- Level floor between the busbar room and the cable bay of a 12 kV cabinet. Three insulating bells pass up through it.
- Datum: the cabinet's middle, the upright face at the front ledge, and the ledges' top.
- Support: a ledge at the front and one at the rear, each about 28 deep. Their upright faces are 810 apart, with a 1.5 bend radius at the foot. Side sheets are 398.5 from the middle.
- Screws, 4.8 tapping: 16.5 and 793.5 back, in the middle and 300 to each side.
- Bells: on the middle line, 191.5, 401.5 and 611.5 back. Level with the plate each has a shed 164 across; those above shrink to 144 at 69.5 up. The plate is lowered over them.
- On each bell sits a bare live nut, 42 across, from 75.5 up. Live metal needs 125 of air to earthed metal.
- Damp, up to 40 °C; 600 a year.

Steel is ruled out by the live nuts. From a nut over the top shed's rim to the edge of the bell's hole is about 52 + 67 = 119 mm. An earthed sheet there would break the 125 mm rule. I use GPO-3, a glass-filled polyester laminate that insulates and stands damp.

The plate is flat, 791 x 805 and 4 thick. It is routed from sheet on a vacuum table, and the screw holes are drilled in a jig. No costly tool has to be made for 600 a year.

The three holes are 170 across. They pass over the 164 sheds with 3 mm all round, so the plate can go in after the switch, and the gap left open is small.

At front and rear it ends 2.5 from the upright faces, which keeps it off their bend radii so that it lies flat. At the sides it has 3 mm. Six 5.5 holes give the screws some play.

The part in build123d (millimetres):

```python
"""Partition plate. Its y = 0 lies 93.5 in front of the front ledge's upright face; x = 0 is the cabinet's middle and z = 0 the ledges' top."""

from build123d import *

def grid(xs, ys, centre=(0, 0)):
    return [Vector(centre) + (x, y) for x in xs for y in ys]


SKIN = 1.5
TAPPING_HOLE = 5.5
WIDTH = 800
HEIGHT = 2250
SIDE = WIDTH / 2 - SKIN
CENTRE_Y = 495
PARTITION_T = 4
WALL_Y = 905
BOX_Y = 92
PARTITION_SCREWS = grid((-300, 0, 300), (BOX_Y + 18, WALL_Y - 18))
POLE_PITCH = 210
POLE_Y = [CENTRE_Y + k * POLE_PITCH for k in (-1, 0, 1)]
BELL_SHEDS = ((88, 1526), (85, 1559), (82, 1592), (78, 1625), (72, 1656))
PLANES = {"x": (Plane.YZ, 1), "y": (Plane.XZ, -1), "z": (Plane.XY, 1)}
ORIGIN = Vector(0, 0)


def circles(d, *centres):
    with BuildSketch() as sketch:
        with Locations(*centres or [ORIGIN]):
            Circle(d / 2)
    return sketch.sketch


def panels(size, *centres, r=0):
    with BuildSketch() as sketch:
        with Locations(*centres or [ORIGIN]):
            RectangleRounded(*size, r) if r else Rectangle(*size)
    return sketch.sketch


def field(x0, x1, y0, y1, r=0):
    return panels((abs(x1 - x0), abs(y1 - y0)), ((x0 + x1) / 2, (y0 + y1) / 2), r=r)


def pad(sketch, axis, start, end, mode=Mode.ADD):
    """Extrudes a sketch between two places on an axis."""
    plane, sign = PLANES[axis]
    extrude(plane.offset(sign * min(start, end)) * sketch, amount=abs(end - start), dir=plane.z_dir * sign, mode=mode)


def cut(sketch, axis="z", start=-HEIGHT, end=HEIGHT):
    pad(sketch, axis, start, end, Mode.SUBTRACT)


with BuildPart() as piece:
    pad(field(3 - SIDE, SIDE - 3, BOX_Y + 4, WALL_Y - 4, r=4), "z", 0, PARTITION_T)
    cut(circles(2 * BELL_SHEDS[2][0] + 6, *grid((0,), POLE_Y)) + circles(TAPPING_HOLE, *PARTITION_SCREWS))

result = piece.part
```
